A coreless motor of 1 mN·m stall torque and 30,000 rpm needs its output gear. The motor has a plain 0.8 mm steel shaft that stands 1.3 mm out of its nose, with no flat or groove.

The gear drives a nylon wheel of 35 teeth, module 0.15, profile shift −0.2, on an axis 3.45 mm away; the ratio is 11:35. The wheel's teeth cover the span from 0.4 to 1.35 mm above the motor's nose.

The gear turns inside a pocket 2.5 mm across whose roof is 1.45 mm above the nose. It must hold on the shaft through constant reversals. Yearly quantity: 30,000.

Eleven teeth of module 0.15 make a gear only 2.04 mm across. Drawn brass pinion rod already has the teeth, so each gear is a slice, drilled, parted off and reamed, with no hobbing of so fine a tooth.

The slice is 1.1 mm long. Flush with the shaft's end, it stays 0.2 mm off the motor's nose and 0.15 mm under the roof, and 0.9 mm of it is in mesh.

The plain shaft leaves a press fit: the bore is 0.785 mm, 0.015 mm tight, with a 0.1 mm lead-in at one end. About 0.25 mm of brass remains between bore and tooth roots. The fit stretches the bore by 1.9% (0.015/0.785), well past the 0.3% or so at which brass yields, so the ring grips in a yielded state. At a cautious 100 MPa of pressure and a friction of 0.1, 0.8 mm of its length still holds 8 mN·m, against 1 mN·m at stall. The reamed size matters, since a tighter fit strains that thin ring further and adds little grip.

A profile shift of +0.2 thickens the pinion's teeth a little and leaves the nylon wheel stout ones.

The part in build123d (millimetres):

```python
"""Motor pinion. A slice of drawn pinion rod. Its motor end, which has the lead-in, lies on Z = 0, 0.2 above the motor's nose."""

import math
from build123d import *

MESHES = [(0.15, 11, 35), (0.3, 7, 22), (0.3, 7, 22), (0.3, 7, 22), (0.3, 7, 23)]
SHIFTS = [0.2, 0.6, 0.6, 0.6, 0.6]  # pinions are shifted out and wheels in: 0.6 clears seven teeth of undercut; 0.2 does not quite clear eleven (0.36 would), but leaves the nylon wheel stout teeth
PINION_ADDENDA = [1.1, 0.82, 0.82, 0.82, 0.82]
DEDENDA = [1.4, 1.25, 1.25, 1.25, 1.25]
PINION_R = [module * (pinion / 2 + addendum + shift) for (module, pinion, _), addendum, shift in zip(MESHES, PINION_ADDENDA, SHIFTS)]
WHEEL_LEAD_IN = 0.1
LEAD_IN = 0.3
MOTOR_SHAFT_D = 0.8
MOTOR_PINION_W = 1.1
MOTOR_PINION_GRIP = 0.015  # it is pressed on, flush with the shaft's end
UP = (Align.CENTER, Align.CENTER, Align.MIN)


def polar(radius, degrees):
    return radius * math.cos(math.radians(degrees)), radius * math.sin(math.radians(degrees))


def teeth(module, count, shift, root, tip, backlash=0):
    """A 20 degree involute gear with one tooth on +X and fully round roots."""
    pressure = math.radians(20)
    pitch = module * count / 2
    base = pitch * math.cos(pressure)
    thickness = module * (math.pi / 2 + 2 * shift * math.tan(pressure)) - backlash
    foot, step = max(root + module / 5, base), 360 / count

    def half(radius):
        angle = math.acos(min(base / radius, 1))
        return math.degrees(thickness / (2 * pitch) + math.tan(pressure) - pressure - math.tan(angle) + angle)

    # A flank that starts on the base circle bends sharply there, and takes two arcs
    arcs = [[foot + share * (tip - foot) for share in shares] for shares in ([(0, 0.1, 0.3), (0.3, 0.65, 1)] if foot == base else [(0, 0.5, 1)])]
    with BuildSketch() as outline:
        with BuildLine():
            for a in (k * step for k in range(count)):
                for radii in arcs:
                    ThreePointArc(*(polar(r, a - half(r)) for r in radii))
                    ThreePointArc(*(polar(r, a + half(r)) for r in radii))
                Line(polar(tip, a - half(tip)), polar(tip, a + half(tip)))
                ThreePointArc(polar(foot, a + half(foot)), polar(root, a + step / 2), polar(foot, a + step - half(foot)))
        make_face()
    return outline.sketch


def pinion(mesh):
    module, count, _ = MESHES[mesh]
    return teeth(module, count, SHIFTS[mesh], module * (count / 2 + SHIFTS[mesh] - DEDENDA[mesh]), PINION_R[mesh])


def seat(d, places, mouth, floor, lead_in=LEAD_IN):
    """Round seats from Z = mouth to Z = floor, each with a lead-in."""
    for x, y in places:
        with Locations(Pos(x, y, mouth) * Rot(180 * (floor < mouth), 0, 0)):
            Cylinder(d / 2, abs(floor - mouth), align=UP, mode=Mode.SUBTRACT)
            Cone(d / 2 + lead_in, d / 2, lead_in, align=UP, mode=Mode.SUBTRACT)


with BuildPart() as gear:
    extrude(pinion(0), amount=MOTOR_PINION_W)
    seat(MOTOR_SHAFT_D - MOTOR_PINION_GRIP, [(0, 0)], 0, MOTOR_PINION_W, WHEEL_LEAD_IN)

result = gear.part
```
